- Job: the elastic element of a dial gauge for press oil. Pressure inside it must move its free end, and it must spring back.
- Datum: origin on the gauge's stem axis, level with the pointer axis; x right, y up, z forward.
- Fixed end: leaves a brass socket at (-14.0, -28.7, -7.5), heading (-0.48, 0.84, -0.26), with 5 mm inside.
- Free end: at (33.9, 26.3, 7.2), pointing 35° below +x, square to z. A closing cap up to 8 mm across covers its last 4 mm.
- Movement: the free end turns at least 2° at 994 bar.
- Overload: stays elastic to 1,150 bar.
- Room: within 49 mm of the origin's z axis, from z = -16 to 13. Stay outside a 29 mm radius about (0, 11), where the mechanism sits.
- Both joints must hold oil at full pressure.
- 20,000 a year.

Stiffness is the difficulty: a tube that survives 1,150 bar barely opens. I take seamless 316L drawn hard, with a yield of 850 MPa, which survives a short silver braze at both ends.

The section is 5.5 x 4.9 mm with a 0.8 mm wall. I estimate 600 MPa at the bore and 0.98° of opening per turn at 994 bar, both to be tested. One turn is therefore not enough. The tube makes 875°, or 2.43 turns, and opens about 2.4°.

The coil radius of 32 mm leaves its inside at 29.5 mm, just clear of the mechanism. A pitch of 7.6 mm leaves 2.1 mm between turns and more than 1 mm beside the end cap. The coil is 24 mm deep in the 29 mm available.

It is bent cold. The lead from the socket joins the coil in one wide bend of the same 32 mm radius, and both ends are straight so that they enter their seats squarely.

The model, in FreeCAD:

```python
"""Bourdon tube, in the brief's datum. TUBE_Z and TIP_Z count from the back of the case, STEM_Z behind the origin."""

from math import cos, radians, sin, tan
import FreeCAD as App
import Part
from FreeCAD import Vector

CASE_T = 0.6
RECESS = 3
BLOCK_H = 26
STEM_Z = CASE_T + RECESS + BLOCK_H / 2
TUBE_W = 4.9
TUBE_H = 5.5
TUBE_T = 0.8
TUBE_Z = 5.3
TUBE_SEAT = 5
COIL_R, COIL_Y, COIL_A, PITCH, TUBE_END = 32, 11, 875, 7.6, 19
LEAD_A, LEAD_DIP, SEAT_RUN = 30, 15, 29  # the lead leans left and back from the stem's axis, on a tangent to the coil
TIP_Z = TUBE_Z + PITCH * COIL_A / 360


def polar(r, angle):
    return Vector(r * cos(radians(angle)), r * sin(radians(angle)), 0)


COIL = Vector(0, COIL_Y, 0)
COIL_START_A = -180 + LEAD_A
FORK = Vector(0, COIL_Y - COIL_R / sin(radians(LEAD_A)), 0)  # where the lead's line meets the stem's axis
LEAD = polar(cos(radians(LEAD_DIP)), 90 + LEAD_A) - Vector(0, 0, sin(radians(LEAD_DIP)))
SEAT = App.Placement(FORK + LEAD * SEAT_RUN,
                     App.Rotation(polar(1, LEAD_A), LEAD.cross(polar(1, LEAD_A)), LEAD, "ZXY"))


def tube_lead():
    """From the floor of the socket's seat back to the coil's first turn, in one wide bend."""
    level = polar(1, 90 + LEAD_A)
    corner = FORK + LEAD * ((TUBE_Z - STEM_Z) / LEAD.z)
    reach = COIL_R * tan(radians(LEAD_DIP / 2))
    bend_start = corner - LEAD * reach
    bend_end = corner + level * reach
    centre = bend_end + Vector(0, 0, COIL_R)
    bend_mid = centre - level * (COIL_R * sin(radians(LEAD_DIP / 2))) - Vector(0, 0, COIL_R * cos(radians(LEAD_DIP / 2)))
    coil_start = COIL + polar(COIL_R, COIL_START_A) + Vector(0, 0, TUBE_Z - STEM_Z)
    return Part.Wire([
        Part.LineSegment(SEAT.Base - LEAD * TUBE_SEAT, bend_start).toShape(),
        Part.Arc(bend_start, bend_mid, bend_end).toShape(),
        Part.LineSegment(bend_end, coil_start).toShape(),
    ])


def slot(length, width):
    """A slot's outline in XY, long in Y."""
    r, y = width / 2, (length - width) / 2
    return Part.Wire([
        Part.Arc(Vector(r, y, 0), Vector(0, y + r, 0), Vector(-r, y, 0)).toShape(),
        Part.LineSegment(Vector(-r, y, 0), Vector(-r, -y, 0)).toShape(),
        Part.Arc(Vector(-r, -y, 0), Vector(0, -y - r, 0), Vector(r, -y, 0)).toShape(),
        Part.LineSegment(Vector(r, -y, 0), Vector(r, y, 0)).toShape(),
    ])


def sweep(wires, path, frenet):
    """The outer wire's sweep less the inner one's."""
    outer, inner = [path.makePipeShell([wire], True, frenet) for wire in wires]
    return outer.cut(inner)


section = [slot(TUBE_H, TUBE_W), slot(TUBE_H - 2 * TUBE_T, TUBE_W - 2 * TUBE_T)]

rise = TIP_Z - TUBE_Z
places = [App.Placement(Vector(0, COIL_Y, TUBE_Z - STEM_Z + share * rise),
                        App.Rotation(Vector(0, 0, 1), COIL_START_A - share * COIL_A)) for share in (0, 0.5, 1)]
upright = App.Placement(Vector(COIL_R, 0, 0), App.Rotation(Vector(1, 0, 0), 90))
oval = [wire.transformed(upright.toMatrix()) for wire in section]

floor = SEAT * App.Placement(Vector(0, 0, -TUBE_SEAT), App.Rotation())
lead = sweep([wire.transformed(floor.toMatrix()) for wire in section], tube_lead(), False)

half_coil = sweep(oval, Part.makeHelix(PITCH, rise / 2, COIL_R, 0, True), True)
coils = [half_coil.transformed(place.toMatrix()) for place in places[:2]]

outer, inner = [Part.Face(wire).extrude(Vector(0, -TUBE_END, 0)) for wire in oval]
end = outer.cut(inner).transformed(places[2].toMatrix())

result = lead.fuse(coils + [end]).removeSplitter()
Part.show(result)
```
